- Locks a robot joint by standing in the way of a star-shaped wheel's arms; pushed down 2 mm, it lets them pass.
- Datum: the housing's machined face, on the pin's own axis.
- Guide: a 4 mm hole, 20 mm deep, in cast aluminium. A spring of 3.6 mm diameter at its bottom needs 8.7 mm when the joint is locked.
- Star: 1 mm thick, from 3.2 to 4.2 mm above the datum. The arms' tips end 1.6 mm short of the pin's axis.
- Solenoid rod: its tip rests 11.6 mm above the datum and pushes with 0.8 N.
- From 8.4 mm up, a spinning disc comes within 3.5 mm of the pin's axis.
- Blow from an arm when it stops the motor: up to 600 N sideways.
- Quantity: 15,000 a year.

The head does the locking. It is 7 mm across, so it reaches 1.9 mm past the tips of the arms, and 2 mm high, so it covers the star with 0.5 mm to spare above and below. Pushed down 2 mm it clears the star by 0.5 mm. Only a 2 mm stem then stands beside the arms, 0.6 mm away. The stem also keeps clear of the spinning disc and ends at the solenoid's rod.

The tail is 3.95 mm thick and 14 mm long. With the head up, 11.3 mm of it is guided and the spring keeps its 8.7 mm. A blow of 600 N acts 3.7 mm above the hole: 600 × 3.7 / 6.05 mm³ = 367 MPa. Soft steel would bend or dent, so the pin is 100Cr6, turned, hardened to 56 HRC and ground on the tail. A 0.5 mm radius under the head spreads the stress there.

CAD program (OpenSCAD, mm):

```openscad
// Brake pin.

$fn = 96;

BRAKE_SEAT = 2;
WASHER = 1.2;
STAR_Z = BRAKE_SEAT + WASHER;
BOARD_Z = 16;
BOARD = 1.6;
PIN = 4;
PIN_HEAD = 7;
PIN_STEM = 2;
PIN_TAIL = 14;
STROKE = 2;
PIN_Z = STAR_Z - 0.5;
PUSH_ROD = 6;
CHAMFER = 0.2;
FILLET = 0.5;

module brake_pin_profile() {
    tail = (PIN - 0.05) / 2;
    top = BOARD_Z + BOARD - PUSH_ROD - PIN_Z;
    steps = $fn / 4;

    polygon(concat(
        [
            [0, -PIN_TAIL],
            [tail - CHAMFER, -PIN_TAIL],
            [tail, -PIN_TAIL + CHAMFER]
        ],
        // fillet under the head
        [for (i = [0:steps])
            let (a = 180 - 90 * i / steps)
            [tail + FILLET + FILLET * cos(a), -FILLET + FILLET * sin(a)]],
        [
            [PIN_HEAD / 2, 0],
            [PIN_HEAD / 2, STROKE - CHAMFER],
            [PIN_HEAD / 2 - CHAMFER, STROKE],
            [PIN_STEM / 2, STROKE],
            [PIN_STEM / 2, top - CHAMFER],
            [PIN_STEM / 2 - CHAMFER, top],
            [0, top]
        ]
    ));
}

// Its spring holds the head between the star's arms; pushed down, only the stem stands beside them.
// z = 0 is the underside of the head, 2.7 above the housing's machined face when the joint is locked.
module brake_pin() {
    rotate_extrude() brake_pin_profile();
}

brake_pin();
```
